Between two finger joints of an air-driven exercise glove, something rigid must carry the ends of two bellows and pass their push to the cloth. Datum is the bellows' common axis, midway between them.

The bellows' folds are 15 mm in diameter and begin 5 mm either side of the datum. Their necks, 8 mm in diameter and 3.5 long, point inward; they are of soft PVC with a polymeric plasticiser. A tubular nipple, at most 8 mm in diameter, joins them; it must be held by a fork from the side while the second neck goes on, and adhesive is then fed in. The cloth's surface lies 8.7 mm below the axis and may be pressed in by 0.3. A 2.8 mm ABS stud comes up through it at the datum and enters 3.4 mm.

Each bellows pushes with up to 16 N. Two hundred thousand a year, worn on the hand.

A closed block would hold the necks but hide the joint that has to be glued. I make a frame that is open on both sides, in injection-moulded ABS, which bonds to the necks and takes a solvent-welded stud.

It is 10 mm long, 13 wide and 16.6 high, with walls of about 1.5 mm. The foot lies 9 mm below the axis, so it presses 0.3 mm into the cloth. Both end walls have an 8.2 mm eye, which passes the nipple and leaves 0.1 mm round each neck. With 16 N on one wall, held at top and foot, the legs beside the eye see about 18 MPa.

A 4.8 mm boss inside the foot holds the stud's socket, 3.6 mm deep, and stops 0.5 mm below the eye. The frame tapers 0.6 degrees both ways from a parting line across its middle, and two side cores meet in the window. Corners are rounded by 1.6 mm for the hand.

CAD program (build123d, mm):

```python
"""Middle holder."""

from build123d import *

PLAY = 0.2                    # between mouldings, twice their tolerance
HOLDER_W, HOLDER_TOP, HOLDER_FOOT, HOLDER_WALL, HOLDER_R, HOLDER_DRAFT = 13, 7.6, 9, 1.5, 1.6, 0.6
MIDDLE_L = 10
HOLDER_EDGE, PARTING_W, PARTING_H = 0.4, 0.3, 0.1      # the blend at its ends, and the seam across its middle
FOOT_BOSS_H = 4.4
STUD_D = 2.8
STUD_DEPTH = 3.4
NECK_D = 8
BOND_LINE = 0.05
EYE_D = NECK_D + PLAY
BOSS_D = 4.8


def holder_window(length):
    """The two side cores that meet in a holder."""
    with BuildPart() as window:
        with BuildSketch(Plane.YZ.offset(-HOLDER_W / 2 - 1)):
            with Locations((0, (HOLDER_TOP - HOLDER_FOOT) / 2)):
                RectangleRounded(length - 2 * HOLDER_WALL + 0.2, HOLDER_TOP + HOLDER_FOOT - 2 * HOLDER_WALL + 0.2, 0.8)
        extrude(amount=HOLDER_W / 2 + 1, taper=HOLDER_DRAFT)
        mirror(about=Plane.YZ)
    return window.part


length = MIDDLE_L

with BuildPart() as frame:
    with BuildSketch(Plane.XZ):
        with Locations((0, (HOLDER_TOP - HOLDER_FOOT) / 2)):
            RectangleRounded(HOLDER_W, HOLDER_TOP + HOLDER_FOOT, HOLDER_R)
    extrude(amount=length / 2, both=True, taper=HOLDER_DRAFT)
    fillet(frame.faces().filter_by(Plane.XZ).edges(), HOLDER_EDGE)
    with BuildSketch(Plane.XZ):
        with Locations((0, HOLDER_TOP + PARTING_H)):
            RectangleRounded(HOLDER_W - PARTING_H, 3 * HOLDER_R, HOLDER_R - PARTING_H, align=(Align.CENTER, Align.MAX))
    extrude(amount=PARTING_W / 2, both=True)
    add(holder_window(length), mode=Mode.SUBTRACT)
    with Locations((0, 0, FOOT_BOSS_H - HOLDER_FOOT)):
        Cylinder(BOSS_D / 2, FOOT_BOSS_H - 1, align=(Align.CENTER, Align.CENTER, Align.MAX))
    with Locations(Plane.XY.offset(-HOLDER_FOOT).reverse()):
        CounterSinkHole((STUD_D + BOND_LINE) / 2, STUD_D / 2 + 0.3, STUD_DEPTH + PLAY, 90)
    Cylinder(EYE_D / 2, length, rotation=(90, 0, 0), mode=Mode.SUBTRACT)
    mouths = [e for e in frame.edges().filter_by(GeomType.CIRCLE) if abs(e.radius - EYE_D / 2) < 0.01 and abs(e.arc_center.Y) > length / 2 - 0.01]
    chamfer(mouths, 0.3)

result = frame.part
```
